The jaw of a layer gripper is moved by an air cylinder whose axis lies 70 mm to one side of your part's. Your part links the cylinder's yoke to a lug on the jaw; the two facing surfaces are 630 mm apart. Yoke and lug each have a 13.5 mm hole for an M12 screw, and are 15 and 20 mm thick.

A spring-shut clamp for 25 mm rods stands between them and must be able to grip anywhere from 5 to 575 mm from the yoke, holding 5 kN when the air fails. The cylinder pushes or pulls with up to 1.87 kN over a 500 mm stroke. Wood dust is in the air. The gripper has two jaws, and we build 12 grippers a year.

The clamp decides the diameter. It grips almost the whole length, so the rod is plain and round, 24.97 mm across and 630 mm long, with no flat or shoulder in the clamp's way. Clamps of this kind commonly ask for a rod within h7 to f7, which is 24.959 mm at least. A rod of 24.94 mm would be about 0.02 mm too thin, and the 5 kN would not be sure; so the diameter over the chrome is 25 f7, 24.959 to 24.980 mm.

I saw it from C45 bright bar, turn both ends square and grind it centreless for an even grip. Hard chrome resists the clamp and the dust.

The cylinder's offset gives 1870 x 70 = 131 N m. If the rod took all of it at its threaded end, 131,000 / 1447 mm³ = 91 MPa, which is low for C45. Buckling between pinned ends would need about 100 kN.

Each end has a blind M12 thread 30 mm deep, two and a half diameters. The screws pull yoke and lug flat against the rod's end faces.

CAD program (build123d, mm):

```python
"""Push rod, along x about its middle; the yoke's face is at x = -315, the lug's at x = 315."""

from build123d import *

X, Y, Z = Vector(1, 0, 0), Vector(0, 1, 0), Vector(0, 0, 1)
CUT = Mode.SUBTRACT
BOTH = (-1, 1)
PITCH = {4: 0.7, 5: 0.8, 6: 1, 8: 1.25, 10: 1.5, 12: 1.75, 16: 2, 20: 2.5}
JAW_OPEN = 1145
SHOULDER_X = 173
ROD_NUT_T = 8
YOKE_X = SHOULDER_X - ROD_NUT_T
PUSH_ROD_D = 25
LUG_X = -340
LUG_T = 20
PUSH_ROD_L = JAW_OPEN + LUG_X - LUG_T / 2 - YOKE_X
SLIDE_FIT = 0.03  # to the middle of 25 f7, over the chrome, as the clamp asks


def at(origin, up=Z, x=None):
    """A place whose own z points along up."""
    return Location(Plane(origin=origin, x_dir=x or (Y if abs(up.X) > 0.9 else X), z_dir=up))


def boss(d, starts, way, length, mode=Mode.ADD):
    with Locations(*[at(start, way) for start in starts]):
        Cylinder(d / 2, length, align=(Align.CENTER, Align.CENTER, Align.MIN), mode=mode)


def holes(d, mouths, way, depth):
    boss(d, mouths, way, depth, CUT)


def round_x(d, x0, x1, mode=Mode.ADD, y=0, z=0):
    boss(d, [(x0, y, z)], X, x1 - x0, mode)


def blind_thread(size, mouths, way, depth):
    """A tapped hole, its core drilled three pitches deeper and ending in the drill's point."""
    core, deep = round(size - PITCH[size] + 0.01, 1), depth + 3 * PITCH[size]
    holes(size, mouths, way, depth)
    holes(core, mouths, way, deep)
    with Locations(*[at(Vector(mouth) + way * deep, way) for mouth in mouths]):
        Cone(core / 2, 0, 0.3 * core, align=(Align.CENTER, Align.CENTER, Align.MIN), mode=CUT)


d = PUSH_ROD_D - SLIDE_FIT
length = PUSH_ROD_L
size = 12

with BuildPart() as p:
    round_x(d, -length / 2, length / 2)
    for k in BOTH:
        blind_thread(size, [(k * length / 2, 0, 0)], -k * X, 2.5 * size)

result = p.part
```
